A rotor on a drone's nacelle tilts on a fork. The front of the nacelle needs a removable left half-fairing, so that the mechanics can reach servo and bearings.

Origin: pivot centre, in the nacelle's middle plane; x left, y aft, z up.
- Nacelle outline: 38 wide, z −15 to 24 at y −35; 52 wide, z −21 to 33 at y 48.
- Foam starts at y 92. Its spigot, from y 86, lies 1.3 inside the outline.
- The fork with its screw heads reaches x ±10.7 where it passes the outline, and swings from 12° back of upright to 90° forward.
- Its crank and the servo's link move inside the left half, out to x 15.8 with their screw heads; at y 26 the link stays above z 6.
- A fixed web, x −1.6 to 3, has a screw hole at y 26, z −0.5.
- The right half brings two 2.9 mm tapping screws: one through that hole, its tip at x 9.6; one at y 78, z 22, its tip at x 11.2. At the second, the right half's post ends at x 0.

Loads are a hand's grip and 17 m/s of air. Quantity: 1,200 a year.

The cowl is a thin curved shell with posts inside, which sintered nylon builds in one piece without a tool. The wall is 1.2 mm and continues the nacelle's outline. At the rear it laps almost 6 mm over the foam spigot, so the edge is held all round.

A slot 11.3 mm to the side of the middle plane, running back to y 30, clears the fork's screw heads by 0.6 mm. It joins a 31 mm round mouth in front, where the fork lies when tilted forward.

Two 6.6 mm posts take the screws in 2.3 mm pilot holes. The front post stands on the web at x 3, so tightening clamps the web; the rear one meets the other half at x 0. A rib 1.6 mm thick and 4 high runs along the wall through the front post and spreads its hold.

The model, in build123d:

```python
"""Left cowl. The pivot's centre lies at x 0, y 242, z 164; x left, y aft, z up."""

import functools
import math
from bisect import bisect
from collections import namedtuple
from itertools import accumulate
from build123d import *

ROOT_LE_Z = 167
NACELLE_X = 298
NACELLE = [(207, 19, 149, 188, 167, 2, 2), (215, 21, 147, 191, 167, 2, 2), (240, 24, 145, 195, 167, 2.2, 2.2), (290, 26, 143, 197, 167, 2.4, 2.4),
           (350, 26, 142, 196, 167, 2.4, 2.4), (430, 26, 142, 193, 163, 2.3, 2.3), (510, 22, 143, 186, 159, 2.2, 2.3), (580, 16, 147, 176, 156, 2, 2),
           (612, 10, 150, 168, 156, 2, 2), (624, 3, 153, 159, 156, 2, 2)]


def even(rows, count):
    """Rows at steps that shorten toward both ends, on curves that pass through the given ones and never overshoot them."""
    steps = [math.hypot(b[0] - a[0], max(abs(v - u) for u, v in zip(a[1:4], b[1:4]))) for a, b in zip(rows, rows[1:])]
    rates = [[(v - u) / h for u, v in zip(a, b)] for a, b, h in zip(rows, rows[1:], steps)]
    slopes = [rates[0], *([2 * p * q / (p + q) if p * q > 0 else 0 for p, q in zip(a, b)] for a, b in zip(rates, rates[1:])), rates[-1]]
    out = []
    for i in range(count):
        u = i / (count - 1)
        s, k = sum(steps) * (u - 0.1 * math.sin(2 * math.pi * u)), 0
        while k < len(steps) - 1 and s > steps[k]:
            s, k = s - steps[k], k + 1
        t, h = s / steps[k], steps[k]
        out.append([(1 + 2 * t) * (1 - t) ** 2 * a + t * (1 - t) ** 2 * h * p + t * t * (3 - 2 * t) * b + t * t * (t - 1) * h * q
                    for a, b, p, q in zip(rows[k], rows[k + 1], slopes[k], slopes[k + 1])])
    return out


def oval(y, half, z0, z1, mid, above, below, seam):
    """A closed cross-section of a body; seam is the point at which its curve starts."""
    side = []
    for high, power, way in ((z0 - mid, below, -1), (z1 - mid, above, 1)):
        fine = [Vector(half * abs(math.cos(t)) ** (2 / power), y, mid + high * math.sin(t) ** (2 / power)) for t in (k * math.pi / 200 for k in range(101))][::way]
        run = [0, *accumulate((b - a).length for a, b in zip(fine, fine[1:]))]
        for s in (run[-1] * k / 6 for k in range(6)):
            i = bisect(run, s) - 1
            side.append(fine[i] + (fine[i + 1] - fine[i]) * ((s - run[i]) / (run[i + 1] - run[i])))
    ring = [*side, Vector(0, y, z1), *(Vector(-p.X, y, p.Z) for p in side[:0:-1])]
    return Wire([Edge.make_spline(ring[seam:] + ring[:seam], periodic=True, parameters=list(range(len(ring) + 1)))])


def body(rows, count=24, seam=2, x=0):
    """A smooth solid along Y."""
    return Solid.make_loft([oval(*row, seam).moved(Location((x, 0, 0))) for row in even(rows, count)])


def within(rows, wall):
    """The rows of the room inside a body."""
    return [(y, half - wall, z0 + wall, z1 - wall, *rest) for y, half, z0, z1, *rest in rows]


def box(x0, x1, y0, y1, z0, z1):
    return Solid.make_box(x1 - x0, y1 - y0, z1 - z0, Plane((x0, y0, z0)))


def rod(a, b, d):
    return Solid.make_cylinder(d / 2, (Vector(b) - Vector(a)).length, Plane(a, z_dir=Vector(b) - Vector(a)))


def outline(corners):
    """A flat face through corners (u, v) or (u, v, radius)."""
    face = Face(Wire.make_polygon([c[:2] for c in corners]))
    for u, v, radius in (c for c in corners if len(c) > 2):
        face = face.fillet_2d(radius, [face.vertices().sort_by_distance((u, v, 0))[0]])
    return face if face.normal_at().Z > 0 else -face


def prism(axis, corners, start, end):
    """An outline drawn out along X (its corners are y, z), Y (x, z) or Z (x, y)."""
    plane, way = {"X": (Plane.YZ.offset(start), (1, 0, 0)), "Y": (Plane.XZ.offset(-start), (0, 1, 0)), "Z": (Plane.XY.offset(start), (0, 0, 1))}[axis]
    return Solid.extrude(plane.location * outline(corners), Vector(way) * (end - start))


def common(shape, *others):
    for other in others:
        shape = Compound((shape & other).solids())
    return shape


def cut(*tools):
    add([solid for tool in tools for solid in tool.solids()], mode=Mode.SUBTRACT)


def join(*features):
    add([solid for feature in features for solid in feature.solids()])


COWL_Y, COWL_LAP, COWL_WALL, COWL_SCREW, COWL_GAP = 334, 6, 1.2, (26, -0.5), 0.2  # the screw lies so far behind and above the tilt's pivot
COWL_TIE, COWL_RIB = (78, 22), (1.6, 4)  # a second screw draws both cowls on to the foam; a rib runs along each
Servo = namedtuple("Servo", "length width height nose crank")  # nose: from the output to the near end; crank: radius of the horn
FRONT_SERVO = Servo(35, 15, 26, 8, 11)
EAR_SEAT = 9.5
FRAME = 4.6  # thickness of the web that the ears are screwed to
Tilt = namedtuple("Tilt", "rise face slope lean back chin servo")
FRONT_TILT = Tilt(44, 12.5, 5, 34, 12, 11.5, FRONT_SERVO)
PIVOTS = [(NACELLE_X, 242, 164), (-NACELLE_X, 242, 164), (0, 1304, 348)]
SLOT_HALF = 11.3


@functools.cache
def nacelle_skin(wall=0):
    """About its own centre plane."""
    return body(within(NACELLE, wall), 22)


def on_cowl_screw(x, i=0, place=COWL_SCREW):
    """A point on the screw's axis, about the centre plane of tilt unit i."""
    return Vector(x, PIVOTS[i][1] + place[0], PIVOTS[i][2] + place[1])


def cowl_rib(skin, wall, side, i, y0, y1):
    """It runs through the screw's post, and spreads its hold along the wall."""
    (thick, high), z = COWL_RIB, on_cowl_screw(0, i).Z
    blank = common(skin(wall / 2), box(*sorted((0, side * 40)), y0, y1, z - thick / 2, z + thick / 2))
    return blank.cut(skin(wall + high))


COWL_FLOOR = 1.8  # under the screw's head


def cowl_posts(side):
    """Their places and feet: the front one stands on the tilt housing's web, the rear one on the other cowl's."""
    return [(COWL_SCREW, FRONT_TILT.face - EAR_SEAT - FRAME * (side < 0)), (COWL_TIE, 0)]


side = 1

(front, *_), y = NACELLE[0], PIVOTS[0][1]
with BuildPart() as half:
    join(common(nacelle_skin(), box(*sorted((side * COWL_GAP / 2, side * 40)), front - 1, COWL_Y - COWL_GAP, 120, 210)))
    cut(common(nacelle_skin(COWL_WALL), box(-40, 40, front + COWL_WALL, COWL_Y + 1, 120, 210)))
    cut(rod((0, front - 1, ROOT_LE_Z), (0, front + 3, ROOT_LE_Z), 31), prism("Z", [(-SLOT_HALF, front - 1), (SLOT_HALF, front - 1), (SLOT_HALF, y + 30, 8), (-SLOT_HALF, y + 30, 8)], 160, 205))
    join(cowl_rib(nacelle_skin, COWL_WALL, side, 0, front + 8, COWL_Y - COWL_LAP - 1))
    for place, foot in cowl_posts(side):
        on_axis = lambda x: on_cowl_screw(x, 0, place)
        join(common(rod(on_axis(foot), on_axis(side * 40), 8.6 if side < 0 else 6.6), nacelle_skin(COWL_WALL / 2)))
        if side < 0:
            cut(rod(on_axis(foot - COWL_FLOOR), on_axis(-40), 6), rod(on_axis(0), on_axis(-40), 3.2))
        else:
            cut(rod(on_axis(0), on_axis(12.5), 2.3))

result = half.part
```
